A toy's gearbox closes at an upright parting; this is its left half. Positions are (forward,up) in mm from the hinge pin, depths from the parting.

1. Turning shafts, 2 mm: (-22.5,-17.5), (-15.75,-5.8), (36.5,-17.5), (29.75,-5.8). 4 mm: (50,-17.5), (-36,-17.5). They end 10.7 deep, except the last, which passes out.
2. Motor tails, 10 mm across, 6 to 8 deep: (-2,-18.5), (16,-18.5). Their leads pass out to the board, plugs first: 3.8 × 7.5 and 4.5 × 5.9 mm.
3. An upright 4 mm shaft turns in the parting, 50 forward; its hub rests on the top at +10.
4. The right half's 4.4 mm spigots, 1.2 long, with 2.6 mm screws: (-49.2,-27), (63.2,-27), (-29,-2.8), (42.8,6.2).
5. 4 mm hinge pin; 3 mm chassis pegs at (-11,-25), (55,2).
6. Circuit board, back 17.6 deep, screwed at (59,-8), (13,-26).
7. Battery box below -31.
8. A 70 N squeeze at the hinge; loose fibre outside.
9. 300,000 a year.

The shafts turn directly in this part, so I mould it in acetal, which needs no bushes. The shell is 11 mm deep inside with 1.6 mm walls, and its floor stays just above the battery box.

Five shaft bores are blind, which keeps fibre out of the outer ends of those bearings. It can still reach their mouths through the two lead windows, so a piece of foam, 6 × 13 × 3 mm, must be pressed into each window round its leads. Only the crank's runs through. Bores have 0.1 mm play and stand on bosses that start 8 mm deep. The upright shaft gets a half bore through two ribs and the top wall.

Four close-fitting spigots up to 112 mm apart would not always enter, because two mouldings never shrink alike. So only the seat beside the upright shaft is a close round, 4.5 mm. The farthest one is a slot that points at it and stops rotation. The other two are 5.0 mm.

Each motor tail sits in a 10.1 mm socket, with a 4.7 × 12 mm window beside it for the plug. Two posts carry the board clear of the wall.

The part in build123d (millimetres):

```python
"""Gearbox left. x is forward and y up, with the hinge pin at (-4, 90). The parting is z = 0; the half is built toward +z and mirrored at the end, so that depth runs toward -z."""

import math
from build123d import *

NECK_X = 46
WAIST_X, WAIST_Z = -4, 90  # hinge of the rump
WALL, RIB, DRAFT = 1.6, 1.2, 1  # of the mouldings
SCREW_D = 2.6
PILOT_D = 2.15
PASS_D = 2.9
BOSS_D = 5.2
SPIGOT = 1.2
PLAY = 0.1
END_PLAY = 0.3
LEAD_IN = 0.3
MODULE = 0.5
PINION = 12
WHEEL = 42
CENTRES = MODULE * (PINION + WHEEL) / 2
THIN_SHAFT, THICK_SHAFT, HINGE_D = 2, 4, 4
GEAR_Z, MOTOR_Z, CRANK_X, INPUT_ANGLE = 72.5, 71.5, -40, 60
BOX_RIGHT, BOX_LEFT = 19, 11  # inside depth of the two halves
THRUST = 18.5
SHAFT_TO = 21.6
LEFT_BEARING = 8


def polar(centre, length, angle):
    return (centre[0] + length * math.cos(math.radians(angle)), centre[1] + length * math.sin(math.radians(angle)))


def heading(a, b):
    return math.degrees(math.atan2(b[1] - a[1], b[0] - a[0]))


def train(output_x, way):
    """Shafts of one gear train, from its output toward the middle of the gearbox."""
    output, cluster = (output_x, GEAR_Z), (output_x + way * CENTRES, GEAR_Z)
    return dict(output=output, cluster=cluster, input=polar(cluster, CENTRES, 90 - way * (90 - INPUT_ANGLE)), motor=(output_x + way * 34, MOTOR_Z))


TRAINS = {"rump": train(CRANK_X, 1), "head": train(NECK_X, -1)}
WAIST, CRANK = (WAIST_X, WAIST_Z), TRAINS["rump"]["output"]
GEARBOX_FLOOR, GEARBOX_TOP, NECK_BEARING_Z = 59.2, 100, 84.4
GEARBOX = [(-57, GEARBOX_FLOOR), (63, GEARBOX_FLOOR), (63, 76), (54, GEARBOX_TOP), (35, GEARBOX_TOP), (35, 91), (20, 91), (17, 84.5), (5.5, 84.5), (3, 95), (-10, 95), (-15, 91), (-44, 91), (-57, 79)]
GEARBOX_SCREWS, GEARBOX_BOSS = [(-53.2, 63), (59.2, 63), (-33, 87.2), (38.8, 96.2)], 6.6
GEARBOX_SPIGOT_D, GEARBOX_ROUND_SEAT, GEARBOX_SLOTTED_SEAT = 4.4, GEARBOX_SCREWS[3], GEARBOX_SCREWS[0]  # two spigots locate the halves
GEARBOX_PEGS = [(-15, 65), (51, 92)]
PEG_D = 3
MOTOR_FLATS = 15
MOTOR_LONG = 25
MOTOR_NOSE = 6
MOTOR_TAIL = 10
LEAD_WINDOW = [(6.7, 11.4), (-6, 6)]  # beside each motor's tail; its plug passes through
SEAT_ROOM = 0.6
BOARD_X = 32
BOARD_Z = 73
BOARD_Y = 17.6
BOARD_HOLES = [(-23, 9), (23, -9)]
BOARD_PILOT_D = 1.75


def span(x, y, z):
    return Solid.make_box(x[1] - x[0], y[1] - y[0], z[1] - z[0], Plane((x[0], y[0], z[0])))


def rise(length, angle=DRAFT / 2):
    return abs(length) * math.tan(math.radians(angle))


def turned(profile, at=(0, 0)):
    """A profile of (radius, z) revolved about an upright axis."""
    return Solid.revolve(Face(Wire.make_polygon([(r, 0, z) for r, z in profile])), 360, Axis.Z).moved(Pos(*at))


def rod(d, z0, z1, at=(0, 0)):
    return turned([(0, z0), (d / 2, z0), (d / 2, z1), (0, z1)], at)


def boss(d, tip, root, at=(0, 0), taper=0.6):
    """d across at its tip, with draft toward its root."""
    return turned([(0, tip), (d / 2, tip), (d / 2 + rise(root - tip, taper), root), (0, root)], at)


def bore(d, mouth, end, at=(0, 0), lead=LEAD_IN):
    """A hole with a lead-in at its mouth."""
    way = math.copysign(lead, end - mouth)
    return turned([(0, mouth), (d / 2 + lead, mouth), (d / 2, mouth + way), (d / 2, end), (0, end)], at)


def pilot(mouth, end, at=(0, 0), d=PILOT_D):
    """The cored hole for a tapping screw, with draft."""
    r = d / 2
    return turned([(0, mouth), (r + 0.3, mouth), (r, mouth + math.copysign(0.3, end - mouth)), (r - rise(end - mouth, 0.55), end), (0, end)], at)


def rib(x, y, tip, root):
    """A rib or pad of that size at its tip, with draft toward its root."""
    grow = rise(root - tip, 0.6)
    ends = [Wire.make_polygon([(x[0] - g, y[0] - g, z), (x[1] + g, y[0] - g, z), (x[1] + g, y[1] + g, z), (x[0] - g, y[1] + g, z)]) for g, z in ((0, tip), (grow, root))]
    return Solid.make_loft(ends, ruled=True)


def outline(points, radius, inset=0):
    with BuildSketch() as sketch:
        Polygon(*points, align=None)
        fillet(sketch.vertices(), radius)
        if inset:
            offset(amount=-inset)
    return sketch.sketch


def tub(points, radius, depth, edge, inset=0):
    """The body of a half shell, from the parting up; with inset, the room inside it."""
    with BuildPart() as body:
        extrude(outline(points, radius, inset), depth - inset, dir=(0, 0, 1), taper=DRAFT)
        if edge > inset:
            fillet(body.edges().group_by(Axis.Z)[-1], edge - inset)
    return body.part


def slotted_seat(d, end, at, round_seat, lead=LEAD_IN):
    """For a spigot of that diameter. It points at the round seat, so that it only keeps the left half from turning."""
    with BuildPart() as seat:
        for grow, deep, taper in ((0, end, 0), (lead, lead, 45)):
            with BuildSketch(Pos(*at)):
                SlotOverall(d + SEAT_ROOM + 2 * grow, d + PLAY + 2 * grow, rotation=heading(at, round_seat))
            extrude(amount=deep, taper=taper)
    return seat.part


TAIL_FLOOR = MOTOR_LONG - BOX_RIGHT + 2.4


def on_board(x, y):
    """A point of the board in side view."""
    return (BOARD_X - x, BOARD_Z + y)


BOARD_POSTS = [on_board(*hole) for hole in BOARD_HOLES]


def gearbox_pockets(side):
    """What is cored from outside: the screws' posts, or the seats of the motors' tails."""
    if side > 0:
        return [boss(2.8, 7.5, BOX_RIGHT + WALL + 1, at) for at in GEARBOX_SCREWS]
    return [boss(MOTOR_TAIL - 1, TAIL_FLOOR, BOX_LEFT + WALL + 1, shafts["motor"]) for shafts in TRAINS.values()]


def neck_bore():
    return Solid.make_cylinder((THICK_SHAFT + PLAY) / 2, 30, Plane((NECK_X, GEAR_Z + 5, 0), z_dir=(0, 1, 0)))


def gearbox_holes(at):
    """In the left half only the seat beside the neck shaft fits its spigot all round; the other seats and screw holes leave room for unlike shrinkage."""
    outside, deep, lead = BOX_LEFT + WALL, SPIGOT + 0.2, 0.2
    if at == GEARBOX_ROUND_SEAT:
        return [boss(PASS_D, outside, 0, at), bore(GEARBOX_SPIGOT_D + PLAY, 0, deep, at, lead)]
    seat = slotted_seat(GEARBOX_SPIGOT_D, deep, at, GEARBOX_ROUND_SEAT, lead) if at == GEARBOX_SLOTTED_SEAT else bore(GEARBOX_SPIGOT_D + SEAT_ROOM, 0, deep, at, lead)
    return [boss(SCREW_D + SEAT_ROOM, outside, 0, at), seat]


side = -1

inside = BOX_RIGHT if side > 0 else BOX_LEFT
outside = inside + WALL
journals = [(shafts[name], THICK_SHAFT if name == "output" else THIN_SHAFT) for shafts in TRAINS.values() for name in ("input", "cluster", "output")]
motors = [shafts["motor"] for shafts in TRAINS.values()]
with BuildPart() as half:
    add(tub(GEARBOX, 3, outside, 2))
    add(tub(GEARBOX, 3, outside, 2, WALL), mode=Mode.SUBTRACT)
    add([boss(GEARBOX_BOSS - 0.4, 0, inside + 0.5, at) if side > 0 else boss(GEARBOX_BOSS, 0, inside + 0.2, at) for at in GEARBOX_SCREWS])
    add(rib((NECK_X - 4, NECK_X + 12.2), (NECK_BEARING_Z, NECK_BEARING_Z + 2), 0, inside + 0.5))
    add(rib((NECK_X - 5, NECK_X + 4), (GEARBOX_TOP - 3, GEARBOX_TOP - 1.2), 0, inside + 0.2))
    if side > 0:
        add([rod(d + 3, THRUST + PLAY, SHAFT_TO + PLAY, at) for at, d in journals])
        flats = sorted(x + way * (MOTOR_FLATS + PLAY) / 2 for x, _ in motors for way in (-1, 1))
        add([rib(x, (MOTOR_Z - 3, MOTOR_Z + 7), inside - 3, inside + 0.5) for x in ((flats[0] - RIB, flats[0]), flats[1:3], (flats[3], flats[3] + RIB))])
        add([rod(GEARBOX_SPIGOT_D, -SPIGOT, 0, at) for at in GEARBOX_SCREWS])
        add([bore(d + PLAY, THRUST + PLAY, SHAFT_TO + 1, at) for at, d in journals], mode=Mode.SUBTRACT)
        add([bore(MOTOR_NOSE + PLAY, inside, outside, at) for at in motors], mode=Mode.SUBTRACT)
        add([pilot(-SPIGOT, 7.5, at) for at in GEARBOX_SCREWS], mode=Mode.SUBTRACT)
    else:
        add([boss(d + 3, LEFT_BEARING, inside + 0.5, at) for at, d in journals])
        add([boss(MOTOR_TAIL + 3, MOTOR_LONG - BOX_RIGHT + END_PLAY, inside + 0.5, at) for at in motors])
        add([bore(d + PLAY, LEFT_BEARING, outside if at == CRANK else inside, at) for at, d in journals], mode=Mode.SUBTRACT)
        add([bore(MOTOR_TAIL + PLAY, MOTOR_LONG - BOX_RIGHT + END_PLAY, TAIL_FLOOR, at) for at in motors], mode=Mode.SUBTRACT)
        add([Pos(*at) * span(*LEAD_WINDOW, (inside, outside)) for at in motors], mode=Mode.SUBTRACT)
        add([boss(BOSS_D - 0.2, BOARD_Y, outside - 0.5, at) for at in BOARD_POSTS])
        add([pilot(BOARD_Y, outside - 0.5, at, BOARD_PILOT_D) for at in BOARD_POSTS], mode=Mode.SUBTRACT)
        add([hole for at in GEARBOX_SCREWS for hole in gearbox_holes(at)], mode=Mode.SUBTRACT)
    add([bore(PEG_D + 2 * PLAY, outside, inside, at) for at in GEARBOX_PEGS] + gearbox_pockets(side), mode=Mode.SUBTRACT)
    add(bore(HINGE_D + 2 * PLAY, outside, inside, WAIST), mode=Mode.SUBTRACT)
    add(neck_bore(), mode=Mode.SUBTRACT)
    if side < 0:
        mirror(about=Plane.XY, mode=Mode.REPLACE)

result = half.part
```
